A user turns this knob to screw a centrifuge rotor onto its spindle, with up to 5 N m, gloves on.

It stands on the 20 mm head of a steel shaft; call that face zero. Above it the shaft has a 9.95 mm tang, 12 mm long, with a 3 mm cross hole at 4.5 for a spring pin 20 mm long. Round the head lies another, larger knob, 83 mm across, its top at 0.4 with a 26 mm opening; the two must turn separately and fingers must get between them. Stay below 25 mm in height. Someone will lift the whole rotor by this knob, 120 N; once unscrewed from the spindle, knob and shaft rise 16 mm from the larger knob before they take the rotor with them. In use the knob spins with the rotor, at up to 16000 rpm. It is wiped with ethanol and autoclaved. We need 500 a year.

Loads are light: at 5 N m the pin sees 5 / 0.00995 ≈ 500 N on each side of the tang. At 16000 rpm the rim runs at 48 m/s, which puts about 5 MPa round the bore, against a yield of some 240 MPa. So 6061-T6 is enough, turned from bar, knurled and anodised.

The grip is a 57 mm rim, wide enough for a gloved hand and still inside the larger knob's outline. It starts 9 mm up, which leaves 8.6 mm above the other knob while the rotor is tied down, room for fingertips at most. For the lift the knob stands 16 mm higher, and the 24.6 mm then under the rim takes gloved fingers. The top is at 22 mm.

Below the rim a 24 mm neck drops into the 26 mm opening with 1 mm clear all round. The neck also lets the 20 mm pin go through with its ends below the surface, in a plain cross hole clear of the rim. An R3 fillet joins neck and rim.

The blind hole is 10 mm in bore, a slip fit on the tang, so the knob can be turned until the pin holes line up. It is 14 mm deep, so the knob seats on the shaft's head and not on the tang's end. The top has a shallow dish and a slot mark.

The model, in build123d:

```python
"""Tie-down knob."""

from math import radians, tan
from build123d import *

CAP_D, CAP_H, CAP_RIM_Z, CAP_FLAT_D, CAP_BEVEL = 57, 22, 9, 39, 3.5  # the rim is knurled
CAP_DISH_D, CAP_DISH_DEPTH, MARK_L, MARK_W = 34, 0.4, 26, 1
CAP_NECK_D, CAP_NECK_FILLET = 24, 3
TANG_HOLE = 10
TANG_HOLE_DEPTH = 14
PIN_D = 3
KNOB_PIN_Z = 4.5


def run(rise, angle):
    return rise * tan(radians(angle))


def outline(corners):
    """A face through corners (u, v) or (u, v, fillet radius)."""
    with BuildSketch() as sketch:
        with BuildLine():
            FilletPolyline([c[:2] for c in corners], radius=[c[2] if len(c) > 2 else 0 for c in corners], close=True)
        make_face()
    return sketch.sketch


with BuildPart() as knob:
    with BuildSketch(Plane.XZ):
        add(outline([(0, 0), (CAP_NECK_D / 2, 0, 0.5), (CAP_NECK_D / 2, CAP_RIM_Z, CAP_NECK_FILLET), (CAP_D / 2, CAP_RIM_Z, 1),
                     (CAP_D / 2, CAP_H - CAP_BEVEL, 0.5), (CAP_FLAT_D / 2, CAP_H), (0, CAP_H)]))
    revolve(axis=Axis.Z)
    with BuildSketch(Plane.XY.offset(CAP_H)):
        Circle(CAP_DISH_D / 2)
    extrude(amount=-CAP_DISH_DEPTH, mode=Mode.SUBTRACT)
    with BuildSketch(Plane.XY.offset(CAP_H)):
        SlotOverall(MARK_L, MARK_W)
    extrude(amount=-2 * CAP_DISH_DEPTH, mode=Mode.SUBTRACT)
    with BuildSketch(Plane.XZ):
        Polygon((0, 0), (TANG_HOLE / 2 + 0.5, 0), (TANG_HOLE / 2, 0.5), (TANG_HOLE / 2, TANG_HOLE_DEPTH), (0, TANG_HOLE_DEPTH + run(TANG_HOLE / 2, 31)), align=None)
    revolve(axis=Axis.Z, mode=Mode.SUBTRACT)
    with Locations(Pos(0, 0, KNOB_PIN_Z) * Rot(0, 90, 0)):
        Cylinder(PIN_D / 2, CAP_D, mode=Mode.SUBTRACT)

result = knob.part
```
